Closing a robot's column, this part joins the shoulder gear above to the motor below, their faces 14 mm apart, the gear's 6 mm over the column. From the shoulder axis, in mm: gear spigot 85, 16 M4 on 77, O-ring 65 x 1.5; motor pilot 50, four M4 on 70, O-ring 50 x 1.5; column top 72 in radius (opening 56), flat in front at y -68 (-52), then ±60 (±44, less an ear 24 across round each of (±48, 98)) to y 164 (152.5), with M5 at (±32, -55), (±64, 0), (±51, 50), (±50, 142) and 5 mm pins at (±50, 120); conduit fitting M36 x 1.5 at (0, 134); 14 mm stop pins with M12 x 1 ends at (±32, 143), taking 810 N each, or at (±48, 98), threaded into the column, with 1,380 N; below, a resistor on M4 at (±17.5, 52.5 and 89.5) and a bracket on M3 at (±6, 106.5). The arm sweeps 10 mm over the column; 400 are needed a year.

Gear and motor must share one axis, so both seats are bored in one set-up in a piece milled from 6061 plate. A casting would need the same boring and a pattern besides.

The arm passes 10 mm over the column; a plate 8 mm thick leaves it 2 mm. The M5 heads are sunk 5.2 mm for the same reason.

Eight millimetres cannot hold the 14 mm between gear and motor. A boss 92 mm across therefore hangs 8 mm below the plate, inside the column's opening. The gear sits in a recess 2 mm deep, and O-ring grooves at both faces keep its grease in.

Under each of the two rear stop pins a pad brings the thickness to 16 mm: 7 mm of bored seat takes the side load, and 9 mm of thread below it holds the pin down. The other two seats go right through, as the column has their threads.

The model, in build123d:

```python
"""J1 motor flange."""

import math
from dataclasses import dataclass
from build123d import *

UP = (0, 0, 1)
DOWN = (0, 0, -1)
BASED = (Align.CENTER, Align.CENTER, Align.MIN)
PITCH = {3: 0.5, 4: 0.7, 5: 0.8, 6: 1.0, 10: 1.0, 12: 1.0, 16: 1.0, 36: 1.5}  # ISO metric: coarse to M6, fine above
CLEARANCE = {3: 3.4, 4: 4.5, 5: 5.5, 6: 6.6}
DRILL_POINT = 140
LEAD_IN = 0.5
DOWEL_TIGHT, DOWEL_FREE = 4.98, 5.02  # reamed for a 5 mm pin


@dataclass
class Holes:
    """Like holes: their mouths, the way out of them, diameter and depth. kind: drilled, tapped, reamed, bored (a fit) or milled."""
    at: list
    out: tuple
    d: float
    depth: float
    kind: str = "drilled"
    through: bool = True
    counterbore: tuple = None
    countersink: float = 0

    @property
    def core(self):
        return round(self.d - PITCH[self.d], 2) if self.kind == "tapped" else self.d

    @property
    def drilled_depth(self):
        return self.depth + (1.5 * PITCH[self.d] + 0.1 if self.kind == "tapped" and not self.through else 0)


def tapped(at, out, d, depth, through=False):
    return Holes(at, out, d, depth, "tapped", through)


def clear(at, out, d, depth, **more):
    return Holes(at, out, CLEARANCE[d], depth, **more)


def seat(at, out, d, depth, through=False):
    return Holes([at], out, d, depth, "bored", through, countersink=d + 2 * LEAD_IN)


def ring(circle, count, z=0, start=0, y=0):
    turns = [math.radians(start + 360 * k / count) for k in range(count)]
    return [(circle / 2 * math.cos(a), y + circle / 2 * math.sin(a), z) for a in turns]


def both(*points):
    return [(side * x, y, z) for x, y, z in points for side in (1, -1)]


def level(points, z):
    return [(x, y, z) for x, y, _ in points]


def tan(degrees):
    return math.tan(math.radians(degrees))


@dataclass
class Gear:
    """A hat-type strain wave unit with its crossed roller bearing; heights from the rigid ring's face."""
    size: int
    outside: float
    spigot: float
    bore: float
    height: float
    outer_circle: float
    inner_circle: float
    screw: int
    ring_seal: float
    flange_seal: float
    ratio: int = 50


@dataclass
class Motor:
    """An AC servo with a keyed, tapped shaft; heights from the mounting face."""
    square: float
    pilot: float
    pilot_h: float
    circle: float
    flange: float
    shaft: float
    shoulder: float
    reach: float
    key: float
    key_length: float
    end_screw: int
    stator: float
    encoder: float
    brake: float = 0


J1_GEAR = Gear(25, 110, 85, 63, 34, 102, 77, 4, 65, 80)
J1_MOTOR = Motor(60, 50, 3, 70, 7, 14, 4, 30, 5, 20, 5, 80, 25)
GEAR_WALL, GEAR_PILOT = 14, 2  # between motor and gear; the rigid ring's recess
MOTOR_CORD = 1.5  # the O-ring on a motor's pilot, which closes the gear's grease room
SEAL_GROOVE = {1.5: (2.0, 1.15), 2: (2.7, 1.5)}  # O-ring cord: width and depth of its face groove


def gear_seat(gear, motor, face, way):
    """The holes that join a motor and a rigid ring through a wall. face: the ring's seat; way: 1 if the gear stands above it."""
    out, back, behind = (0, 0, way), (0, 0, -way), face - way * GEAR_WALL
    return dict(
        ring=seat((0, 0, face + way * GEAR_PILOT), out, gear.spigot, GEAR_PILOT),
        pilot=Holes([(0, 0, behind)], back, motor.pilot, GEAR_WALL, "bored"),
        motor_seal=Holes([(0, 0, behind)], back, motor.pilot + 2 * SEAL_GROOVE[MOTOR_CORD][0], SEAL_GROOVE[MOTOR_CORD][1], "milled", False),
        ring_screws=clear(ring(gear.inner_circle, 16, behind, 11.25), back, gear.screw, GEAR_WALL, counterbore=(2 * gear.screw, gear.screw + 1)),
        motor_screws=tapped(ring(motor.circle, 4, behind, 45), back, 4, 8.2))


STOP_D = 14
STOP_SEAT = 7
STOP_THREAD = 12


def stop_holes(at, out, wall):
    floors = [tuple(Vector(p) - Vector(out) * STOP_SEAT) for p in at]
    return dict(seat=Holes(at, out, STOP_D, STOP_SEAT, "bored", False, countersink=STOP_D + 2 * LEAD_IN), thread=tapped(floors, out, STOP_THREAD, wall - STOP_SEAT, True))


COLUMN_R, COLUMN_FLAT, COLUMN_HALF, COLUMN_BACK, COLUMN_TOP = 72, 68, 60, 164, 185
COLUMN_FLANGE = 12
DECK_SCREWS = tapped(both((32, -55, COLUMN_TOP), (64, 0, COLUMN_TOP), (51, 50, COLUMN_TOP), (50, 142, COLUMN_TOP)), UP, 5, 16, True)
DECK_DOWELS = Holes(both((50, 120, COLUMN_TOP)), UP, DOWEL_TIGHT, COLUMN_FLANGE + 3, "reamed")
NARROW_STOPS = tapped(both((48, 98, COLUMN_TOP)), UP, STOP_THREAD, COLUMN_FLANGE + 3, True)  # moved here, the stop pins end the arm's swing before it can reach the box behind the column, however the elbow is folded
DECK_T, DECK_BOSS = 8, 92
GLAND_Y = 134
GLAND_THREAD = 36
HARNESS_BORE = 29
DECK_UNDER = DECK_T - GEAR_PILOT - GEAR_WALL  # the lower face of the motor's boss, and of the pads under the stops
STOP_X, STOP_Y = 32, 143
DECK_PAD = (21, 43, 132, 151.5, 7)  # x from and to, y from and to, corner
DECK_STOPS = stop_holes(both((STOP_X, STOP_Y, DECK_T)), UP, DECK_T - DECK_UNDER)
NARROW_SEATS = Holes(level(NARROW_STOPS.at, DECK_T), UP, STOP_D, DECK_T, "bored", countersink=STOP_D + 2 * LEAD_IN)  # plugged; a pin in them stands on the column
RESISTOR_Y = 71
RESISTOR_PITCH = (35, 37)
RESISTOR_EARS = [(j * RESISTOR_PITCH[0] / 2, k * RESISTOR_PITCH[1] / 2) for j in (1, -1) for k in (1, -1)]
BRACKET_T = 2
BRACKET_SCREWS = clear([(-13, k * 6, BRACKET_T) for k in (1, -1)], UP, 3, BRACKET_T)
DECK_SEAT = gear_seat(J1_GEAR, J1_MOTOR, DECK_T - GEAR_PILOT, 1)
DECK_HOLES = dict(
    screws=clear(level(DECK_SCREWS.at, DECK_T), UP, 5, DECK_T, counterbore=(9.5, 5.2)),
    dowels=Holes(level(DECK_DOWELS.at, DECK_T), UP, DOWEL_FREE, DECK_T, "reamed"),
    gland=tapped([(0, GLAND_Y, DECK_T)], UP, GLAND_THREAD, DECK_T, True),
    resistor=tapped([(x, y + RESISTOR_Y, 0) for x, y in RESISTOR_EARS], DOWN, 4, 5.4),
    bracket=tapped([(y, GLAND_Y - HARNESS_BORE / 2 + x, 0) for x, y, _ in BRACKET_SCREWS.at], DOWN, 3, 4))


def revolved(profile):
    """The solid of a profile of (radius, height) about z."""
    with BuildPart(mode=Mode.PRIVATE) as solid:
        with BuildSketch(Plane.XZ):
            Polygon(*profile, align=None)
        revolve(axis=Axis.Z)
    return solid.part


def hole_profile(h):
    r = h.d / 2
    if h.counterbore:
        mouth = [(h.counterbore[0] / 2, 0), (h.counterbore[0] / 2, -h.counterbore[1]), (r, -h.counterbore[1])]
    elif h.countersink:
        mouth = [(h.countersink / 2, 0), (r, r - h.countersink / 2)]
    else:
        mouth = [(r, 0)]
    if h.through or h.kind in ("bored", "milled"):
        depth = h.depth + 0.2 * h.through
        end = [(r, -depth), (0, -depth)]
    else:
        step = [(r, -h.depth)] if h.kind == "tapped" else []
        end = [*step, (h.core / 2, -h.drilled_depth), (0, -h.drilled_depth - h.core / 2 / tan(DRILL_POINT / 2))]
    return [(0, 0.2), (mouth[0][0], 0.2), *mouth, *end]


def drill(*patterns):
    """Takes these holes out of the piece that is being built."""
    for h in patterns:
        tool = revolved(hole_profile(h))
        with Locations(*[Location(Plane(p, z_dir=h.out)) for p in h.at]):
            add(tool, mode=Mode.SUBTRACT)


def prism(sketch, low, high, plane=Plane.XY, mode=Mode.ADD, taper=0):
    """Extrudes a sketch from one height over a plane to another."""
    return extrude(plane.offset(low) * sketch, high - low, dir=plane.z_dir, mode=mode, taper=taper)


def disc(d, z0, z1, at=((0, 0),), mode=Mode.ADD):
    with Locations(*[(p[0], p[1], z0) for p in at]):
        Cylinder(d / 2, z1 - z0, align=BASED, mode=mode)


def oblong(x0, x1, y0, y1, r=0):
    with BuildSketch(mode=Mode.PRIVATE) as s:
        with Locations(((x0 + x1) / 2, (y0 + y1) / 2)):
            RectangleRounded(x1 - x0, y1 - y0, r) if r else Rectangle(x1 - x0, y1 - y0)
    return s.sketch


def seal_groove(bore, cord, z, way):
    """The profile of an O-ring's groove in the face at z, which looks up (way 1) or down."""
    width, depth = SEAL_GROOVE[cord]
    r = (bore + cord - width) / 2
    return [(r, z), (r, z - way * depth), (r + width, z - way * depth), (r + width, z)]


def column_outline(inset=0, back=None, corner=2):
    with BuildSketch(mode=Mode.PRIVATE) as s:
        Circle(COLUMN_R - inset)
        add(oblong(-COLUMN_R, COLUMN_R, -2 * COLUMN_R, inset - COLUMN_FLAT), mode=Mode.SUBTRACT)
        add(oblong(inset - COLUMN_HALF, COLUMN_HALF - inset, 0, COLUMN_BACK - (inset if back is None else back)))
        fillet([v for v in s.vertices() if 10 < v.Y < COLUMN_R], 10)
        if inset:
            fillet(s.vertices().group_by(Axis.Y)[-1], corner)
            fillet([v for v in s.vertices() if v.Y < 1 + inset - COLUMN_FLAT], 20)
    return s.sketch


def deck_pads():
    x0, x1, y0, y1, corner = DECK_PAD
    return [oblong(*sorted((k * x0, k * x1)), y0, y1, corner) for k in (1, -1)]


with BuildPart() as deck:
    prism(column_outline(), 0, DECK_T)
    disc(DECK_BOSS, DECK_UNDER, 0)
    for pad in deck_pads():
        prism(pad, DECK_UNDER, 0)
    drill(*DECK_SEAT.values(), *DECK_HOLES.values(), *DECK_STOPS.values(), NARROW_SEATS)
    add(revolved(seal_groove(J1_GEAR.ring_seal, 1.5, DECK_T - GEAR_PILOT, 1)), mode=Mode.SUBTRACT)

result = deck.part
```
